We need the sloping upper panel of a robot's nose, 100 a year. It joins the hood to the nose's front and holds a small camera. It carries no load beyond the hood's front edge, and must shed rain.

Datum: centre plane, and the underside of the hood's front edge. Distances run forward and down from there.

- The hood rises rearward, at 21.6° in the middle and 19.4° near the sides. M6 screws come through it 14 mm behind its edge, at ±91 and ±272 mm
- Corner panels meet this one along a line from 0 forward, 0 down, ±291, to 64 forward, 56 down, ±298, and from there straight down to 78 down
- The front panel's outer face is 58 forward; its top edge is 78 down
- Camera: M20 body looking forward, 81 down on the centre plane, seated 64 forward; its flange is 27 mm across and a nut goes on behind

The panel is a wide slope with small jobs along its edges, so one folded sheet suits it: 5052, 1.5 mm, cut by laser, with no tool to pay for at this volume.

At the rear, three tabs 28 mm long lie against the hood's underside, so the hood's edge laps over them and stands about one sheet thickness above the slope. There are three because the hood has different slopes in the middle and at the sides. They have holes for four M6 clinch nuts, and the hood's screws go in from above.

Where there is no tab, the panel only meets the hood's edge, with no lap and a slit of about 0.6 mm that lets rain in. A middle tab that ended at ±120 mm and side tabs that started at ±250 mm would leave 130 mm of that slit on each side. So the middle tab reaches ±155 mm, and the side tabs run from ±165 to ±281 mm. On each side, a dab of silicone closes the 10 mm left between the tabs, where the hood's slope changes, and another the 9 mm outside the side tab, up to the hood's corner. The dabs are cut and renewed when the hood comes off.

At the front the slope folds down into an upright brow, 22 mm high. That is too low for the camera's 27 mm flange, so the brow's middle drops another 23 mm as a tongue with a 20.5 mm hole. On each side of the tongue the lower edge folds 14 mm back. These returns stiffen the brow and lie over the front panel's top edge, where the two are welded.

The part in FreeCAD (millimetres):

```python
"""Nose top, drawn in the robot's coordinates: x runs rearward, y to the robot's right, z up from the floor.

The brief's datum, the underside of the hood's front edge on the centre plane, lies at x = -494, y = 0, z = 461.4.
"""

import math
import FreeCAD as App
import Part
from FreeCAD import Vector

CLINCH_HOLE = {4: 5.4, 5: 6.4, 6: 8.7}  # self-clinching nuts
SKIN, SKIN_R = 1.5, 2  # shell sheet and its inside bend radius
SEAM, RELIEF = 0.2, 1.5  # root gap of a weld; bend relief
SIDE_Y, UPPER_Y, SEAM_X = 320, 290, -429
WAIST_Z = 454
DECK_Z = 604
BONNET_X, BONNET_Z, BONNET_HALF = -494, 463, 161
CROWN_X = -138
DECK_X = -94
BROW_X, BROW_Y, BROW_Z, BROW_LOW_Z, CHEEK_X = -558, 298, 405, 383, -504
NOSE_CAMERA_Z, NOSE_CAMERA_D = 380, 20
BONNET_SCREW_Y, BONNET_SCREW_UP = (91, 272), 14


def on_plane(a, b, c, x=None, y=None, z=None):
    """The point of the plane through a, b and c that has the two coordinates given."""
    normal, known = (b - a).cross(c - a), (x, y, z)
    missing = (normal.dot(a) - sum(n * v for n, v in zip(normal, known) if v is not None)) / normal[known.index(None)]
    return Vector(*(missing if v is None else v for v in known))


def flip(point):
    return Vector(point.x, -point.y, point.z)


def across(*half):
    """A facet that spans the centre line, from the corners of its right half."""
    return [*half, *map(flip, reversed(half))]


def both(name, *corners):
    return {f"{name} R": list(corners), f"{name} L": [*map(flip, corners)]}


def sides_of(facet):
    return list(zip(facet, facet[1:] + facet[:1]))


def normal_of(facet):
    return sum((p.cross(q) for p, q in sides_of(facet)), Vector(0, 0, 0)).normalize()


def has_side(facet, p, q):
    return any((a - p).Length + (b - q).Length < 1e-3 for a, b in sides_of(facet))


def polygon_face(points):
    return Part.Face(Part.makePolygon(points + points[:1]))


def sheet(outward, facets):
    """The outer facets of a folded or welded sheet body, each turned to face outward like the first."""
    (name, first), *rest = facets.items()
    done = {name: first if normal_of(first).dot(outward) > 0 else first[::-1]}
    for name, facet in rest:
        against = any(has_side(other, q, p) for other in done.values() for p, q in sides_of(facet))
        done[name] = facet if against else facet[::-1]
    return done


def folded(body, names, t=SKIN, r=SKIN_R):
    """One piece of a sheet body. Each facet named is bent up from the first earlier one that it meets; its other shared edges stand back for a corner weld."""
    def neighbour(name, p, q):
        return next((n for n in body if n != name and has_side(body[n], q, p)), None)

    parent = {}
    for k, name in enumerate(names[1:], 1):
        parent[name] = next(n for n in names[:k] if any(has_side(body[n], q, p) for p, q in sides_of(body[name])))

    solids, runs = [], {}
    for name in names:
        up, lines = normal_of(body[name]), []
        for p, q in sides_of(body[name]):
            along, other, back = (q - p).normalize(), neighbour(name, p, q), 0
            if other:
                other_up = normal_of(body[other])
                turn = up.cross(other_up).dot(along)
                half = math.tan(math.atan2(abs(turn), up.dot(other_up)) / 2)
                bent = other == parent.get(name) or name == parent.get(other)
                back = (r + t * (turn > 0)) * half if bent else t * half * (turn > 0) + SEAM / 2
            shift = up.cross(along) * back
            lines.append((p + shift, q + shift, along, other))
        meets = []
        for (_, end, a, _), (start, _, b, _) in zip(lines[-1:] + lines, lines):
            sine = a.cross(b).dot(up)
            if abs(sine) < 1e-3:
                meets.append([end, start])
            else:
                meets.append([end + a * ((start - end).cross(b).dot(up) / sine)] * 2)
        for k, line in enumerate(lines):
            runs[name, line[3]] = meets[k][1], meets[(k + 1) % len(lines)][0]
        outline = [p for end, start in meets for p in ([end] if (end - start).Length < 1e-6 else [end, start])]
        solids.append(polygon_face(outline).extrude(up * -t))

    for child, name in parent.items():
        (p, q), (c, d) = runs[name, child], runs[child, name]
        up, next_up = normal_of(body[name]), normal_of(body[child])
        along = (q - p).normalize()
        ends = next(s for s in sides_of(body[name]) if has_side(body[child], *s[::-1]))
        crowded = [RELIEF * (sum(any((v - end).Length < 1e-3 for v in body[n]) for n in names) > 2) for end in ends]
        p, q = p + along * (max(0, (d - p).dot(along)) + crowded[0]), q + along * (min(0, (c - q).dot(along)) - crowded[1])
        convex = up.cross(next_up).dot(along) > 0
        centre = p + up * (-r - t if convex else r)
        section = polygon_face([p, q, q - up * t, p - up * t])
        solids.append(section.revolve(centre, along if convex else along * -1, math.degrees(math.acos(up.dot(next_up)))))
    return solids[0].fuse(solids[1:]).removeSplitter()


def drill(point, way, d, proud=0.5):
    """A cutter through the sheet at a point on its outside, where the sheet faces that way."""
    return Part.makeCylinder(d / 2, SKIN + 2 * proud, point + way * proud, way * -1)


BONNET_WAY, SHOULDER_WAY = (Vector(x - BONNET_X, 0, DECK_Z - BONNET_Z).normalize() for x in (CROWN_X, DECK_X))
TAB_L = 28  # the nose's tabs lie one thickness under the hood's front edge; silicone closes the short gaps beside them


def NOSE_RIDGE(y):
    return Vector(BONNET_X, y, BONNET_Z - SKIN / BONNET_WAY.x)


def nose_tab(y0, y1, way):
    return [NOSE_RIDGE(y0), NOSE_RIDGE(y1), NOSE_RIDGE(y1) + way * TAB_L, NOSE_RIDGE(y0) + way * TAB_L]


NOSE_CORNER, BROW, BROW_LOW = NOSE_RIDGE(UPPER_Y + 1), Vector(BROW_X, BROW_Y, BROW_Z), Vector(BROW_X, BROW_Y, BROW_LOW_Z)
CHEEK_TOP = Vector(SEAM_X - 1, SIDE_Y, WAIST_Z)
BROW_END = on_plane(BROW, NOSE_CORNER, CHEEK_TOP, x=CHEEK_X, y=SIDE_Y)
BROW_END_LOW, BROW_TAB = Vector(CHEEK_X, SIDE_Y, BROW_LOW_Z - 6), Vector(BROW_X, 44, BROW_LOW_Z)
NOSE = sheet(Vector(-1, 0, 1), {
    "slope": across(*map(NOSE_RIDGE, (155, 165, 281)), NOSE_CORNER, BROW),
    "tab": nose_tab(-155, 155, BONNET_WAY),
    **both("tab", *nose_tab(165, 281, SHOULDER_WAY)),
    "brow": across(BROW, BROW_LOW, BROW_TAB, BROW_TAB + Vector(0, 0, 5), BROW_TAB + Vector(0, -RELIEF, 5),
                   BROW_TAB - Vector(0, RELIEF, 0), BROW_TAB - Vector(0, 15, 23)),
    **both("return", BROW_LOW, BROW_TAB, BROW_TAB + Vector(14, 0, 0), BROW_LOW + Vector(14, -5, 0)),
    **both("corner", BROW, BROW_END, CHEEK_TOP, NOSE_CORNER),
    **both("temple", BROW, BROW_LOW, BROW_END_LOW, BROW_END)})
BONNET_SCREWS = [(s * y, "tab" if y < BONNET_HALF else "tab R" if s > 0 else "tab L") for y in BONNET_SCREW_Y for s in (-1, 1)]


def make_nose_top():
    nose = folded(NOSE, ["slope", "tab", "tab R", "tab L", "brow", "return R", "return L"])
    holes = []
    for y, tab in BONNET_SCREWS:
        point = on_plane(*NOSE[tab][:3], x=BONNET_X + BONNET_SCREW_UP, y=y)
        holes.append(drill(point, normal_of(NOSE[tab]), CLINCH_HOLE[6]))
    holes.append(drill(Vector(BROW_X, 0, NOSE_CAMERA_Z), Vector(-1, 0, 0), NOSE_CAMERA_D + 0.5))
    return nose.cut(holes)


result = make_nose_top()
Part.show(result)
```
